- Joins the two halves of a drone's fuselage along the top seam, from inside, and carries the arming button.
- Datum: the button's axis on the outer skin; y aft.
- Skins: 1.3 mm ABS, butted on the centre line. The spine falls about 6 mm over the strip's length.
- Free length under the seam: y -73 to +75, between antenna fittings and a hatch rim.
- Two plywood frames, 3 mm thick, with front faces at y -56.6 and -20.4. Their top edges stop 5.8 mm under the skins' inner face. They need placing while they are glued.
- Button: M7 thread, 9 mm long including room for a 2 mm nut. The skins have a 13 mm hole for its seat.
- Load: a firm thumb on the button.
- 60 a year.

Two butted edges of 1.3 mm sheet have almost no glue area, so the strip laps 10 mm under each half. It is 3 mm thick and follows the inside of the skins, less 0.12 mm for epoxy.

The frames need placing along the same seam, so I let the strip do it. A pair of lugs 3.2 mm apart takes each frame. They hang 11 mm below the skin and overlap the frame's edge by about 5 mm.

A nut on curved, split sheet would work the seam open. A 12 mm boss therefore rises through the skins and stands 0.5 mm proud. It gives the button a flat seat and takes the thumb's push into the strip. At 5.5 mm thick it leaves thread enough for the nut.

Curve, lugs and boss come out in one piece from sintered PA12, left unpainted for the glue.

The part in CadQuery (millimetres):

```python
"""Spine strip. Its boss stands through the skins, and gives the arming button a flat seat.

The origin is the aircraft's, with y aft and z up: the button's axis meets the outer skin at y 25, z 353.8.
"""

import math
import cadquery as cq

SHEET, BOND_LINE = 1.3, 0.12  # the formed halves, and the epoxy on them
LINING = SHEET + BOND_LINE
PUSH = 0.2  # on the diameter of a close sintered seat
FUSELAGE = [
    (-600, 11, 180, 202, 191), (-580, 28, 167, 216, 191), (-540, 53, 149, 235, 193), (-500, 73, 137, 251, 197),
    (-450, 92, 126, 268, 202), (-380, 110, 118, 291, 211), (-300, 122, 117, 315, 221), (-220, 128, 118, 337, 229),
    (-130, 127, 120, 353, 236), (-50, 124, 124, 356, 241), (60, 117, 133, 352, 246), (200, 103, 156, 343, 254),
    (350, 84, 188, 334, 265), (460, 70, 211, 329, 273), (650, 54, 238, 325, 283), (820, 45, 251, 323, 288),
    (930, 41, 257, 322, 290), (1020, 37, 261, 321, 291)]
FUSELAGE_FULL = (2.15, 2.2)  # exponents of the section above and below its widest line
SEAM_STRIP = (20, 3)
LAP = 10
FRAME_LUG = (12, 2, 11)  # on the seam strips
PLY = 3
AVIONICS_HATCH_Y0 = 110
ANTENNAS = [(-70, 357.5), (660, 331)]  # y, height of the pad
ANTENNA_PLATE = (40, 46, 1.5)
BUTTON_Y, BUTTON_HOLE, BUTTON_GRIP, BUTTON_BOSS = 25, 7.3, 5.5, 12  # on the spine, behind the antenna: an arm over the nose reaches it, 250 from either front rotor's disc
ROOT_X = 135
JOINER = (30, 27, 1020)
JOINER_Y = -12
JOINER_SLEEVE = (33, JOINER[0] + 0.1, 2 * ROOT_X)
MAIN_FRAMES_Y = (JOINER_Y - JOINER_SLEEVE[0] / 2 - BOND_LINE - PLY, JOINER_Y + JOINER_SLEEVE[0] / 2 + BOND_LINE)  # the sleeve is bonded between them


def between(rows, y):
    """The sizes at y on a smooth curve through the rows."""
    k = max(0, min(len(rows) - 2, sum(row[0] <= y for row in rows) - 1))
    step = rows[k + 1][0] - rows[k][0]
    t = (y - rows[k][0]) / step

    def slope(i, c):
        a, b = rows[max(i - 1, 0)], rows[min(i + 1, len(rows) - 1)]
        return step * (b[c] - a[c]) / (b[0] - a[0])

    return [(1 - t) ** 2 * ((1 + 2 * t) * rows[k][c] + t * slope(k, c)) + t * t * ((3 - 2 * t) * rows[k + 1][c] + (t - 1) * slope(k + 1, c))
            for c in range(1, len(rows[0]))]


def girth(rows, y, inset=0):
    """Half width, bottom, top and widest line at y, at a depth of inset under the skin."""
    here, behind = between(rows, y), between(rows, y + 0.1)
    return [a + way * inset * math.hypot(1, (b - a) / 0.1) for a, b, way in zip(here, behind, (-1, 1, -1, 0))]


def oval(y, inset=0, rows=FUSELAGE, full=FUSELAGE_FULL):
    """A body's section at y."""
    half, bottom, top, mid = girth(rows, y, inset)
    points = []
    for k in range(13):
        across, up = math.sin(math.pi * k / 12), -math.cos(math.pi * k / 12)
        n = full[up < 0]
        r = (abs(across) ** n + abs(up) ** n) ** (-1 / n)
        points.append(cq.Vector(half * r * across, y, mid + r * up * (top - mid if up > 0 else mid - bottom)))
    way = cq.Vector(half * math.pi / 12, 0, 0)
    back = way * -1
    left = cq.Edge.makeSpline(points, tangents=[way, back], parameters=list(range(13)), scale=False)
    right = cq.Edge.makeSpline([cq.Vector(-p.x, y, p.z) for p in points[::-1]], tangents=[back, way], parameters=list(range(13)), scale=False)
    return cq.Wire.assembleEdges([left, right])


def stations(y0, y1):
    count = math.ceil((y1 - y0) / 30)
    return [y0 + (y1 - y0) * k / count for k in range(count + 1)]


def hull(y0, y1, inset=0):
    """The fuselage from y0 to y1."""
    return cq.Workplane(obj=cq.Solid.makeLoft([oval(y, inset) for y in stations(y0, y1)]))


BUTTON_PLACE = (0, BUTTON_Y, round(girth(FUSELAGE, BUTTON_Y)[2] + 0.5, 1))


def frame_lugs(y):
    """A pair of lugs on the seam's strip for the frame at y, which stands between them."""
    top = girth(FUSELAGE, y + PLY / 2, LINING)[2]
    return (
        cq.Workplane("XY", origin=(0, y + PLY / 2, top - FRAME_LUG[2]))
        .rarray(1, PLY + PUSH + FRAME_LUG[1], 1, 2)
        .rect(*FRAME_LUG[:2])
        .extrude(FRAME_LUG[2] - 2)
    )


def seam_strip(y0, y1, thick, frames):
    """A strip that is bonded under the halves' seam, along the spine."""
    band = cq.Workplane("XY", origin=(0, (y0 + y1) / 2, 260)).rect(SEAM_STRIP[0], y1 - y0).extrude(150)
    strip = hull(y0 - 5, y1 + 5, LINING).intersect(band).cut(hull(y0 - 5, y1 + 5, LINING + thick))
    for y in frames:
        strip = strip.union(frame_lugs(y))
    return strip


boss = cq.Workplane("XY", origin=BUTTON_PLACE).circle(BUTTON_BOSS / 2).extrude(-BUTTON_GRIP)
bore = cq.Workplane("XY", origin=BUTTON_PLACE).workplane(offset=1).circle(BUTTON_HOLE / 2).extrude(-11)

result = (
    seam_strip(ANTENNAS[0][0] + ANTENNA_PLATE[1] / 2, AVIONICS_HATCH_Y0 - LAP - PUSH, SEAM_STRIP[1], MAIN_FRAMES_Y)
    .union(boss)
    .cut(bore)
)
```
